Two taper roller bearings, set back to back, carry a flywheel at 2,500 rpm. A nut on the 25 mm spindle clamps their inner rings, and the part between these rings decides how much play the bearings have.

- The spindle is 25.01 mm across near the lower ring, and 24.98 mm above that.
- With bearings of nominal size, the gap between the inner rings is 55.7 mm. Real ones may need up to 0.8 mm more. With the nut tight, 0.03 mm of end play must remain.
- The rings' facing ends are 32 mm across, and the roller cages begin just outside that.
- The surrounding bore is 46 mm.
- Blows on the flywheel must not alter the play.
- One is needed a year, fitted to its own pair of bearings.

Play of 0.03 mm can't be had from a drawing size when the bearings themselves vary by up to 0.8 mm. The length is therefore fitted: the sleeve is turned to 56.6 mm from C45 bar, which leaves 0.45 mm on each end, and both ends are ground to the gap measured on the seated bearings, plus the play. The program draws the finished sleeve for nominal bearings, 55.7 mm long, and notes beside that length the 0.9 mm to be left on in turning. Turned to 55.7 mm, it could be 0.8 + 0.03 = 0.83 mm too short.

Steel keeps its length under the nut's clamping better than aluminium, and grinds well.

The outside is 31 mm, 1 mm less than the rings' ends, so it stays off the cages. The 25.2 mm bore slides over both spindle diameters. That leaves a wall of 2.9 mm. Chamfers of 0.5 mm at the bore and 0.3 mm outside keep burrs off the end faces, which would upset the fit. They are cut after the grinding, as that can take over 0.4 mm off each end.

The part in CadQuery (millimetres):

```python
"""Spindle inner spacer."""

import cadquery as cq

LEAD_IN = 0.5  # chamfer at the bore's ends
SPACER_EDGE = 0.3
INNER_SPACER_D, INNER_SPACER_BORE = 31, 25.2
CONE_W = 15
SHIELD_T = 0.3
HOUSING_TOP = 142
SHIELD_Z = 56
NUT_Z = HOUSING_TOP
SPINDLE_SPACER_Z = SHIELD_Z + SHIELD_T + CONE_W
SPINDLE_SPACER_L = NUT_Z - CONE_W - SPINDLE_SPACER_Z  # turned 0.9 longer, then ground on both ends to suit the fitted bearings, to leave 0.03 of end play with the nut tight

result = (
    cq.Workplane("XY")
    .circle(INNER_SPACER_D / 2)
    .extrude(SPINDLE_SPACER_L)
    .faces("<Z or >Z")
    .edges()
    .chamfer(SPACER_EDGE)
    .faces(">Z")
    .workplane()
    .hole(INNER_SPACER_BORE)
    .faces("<Z or >Z")
    .edges(cq.selectors.RadiusNthSelector(0))
    .chamfer(LEAD_IN)
)
```
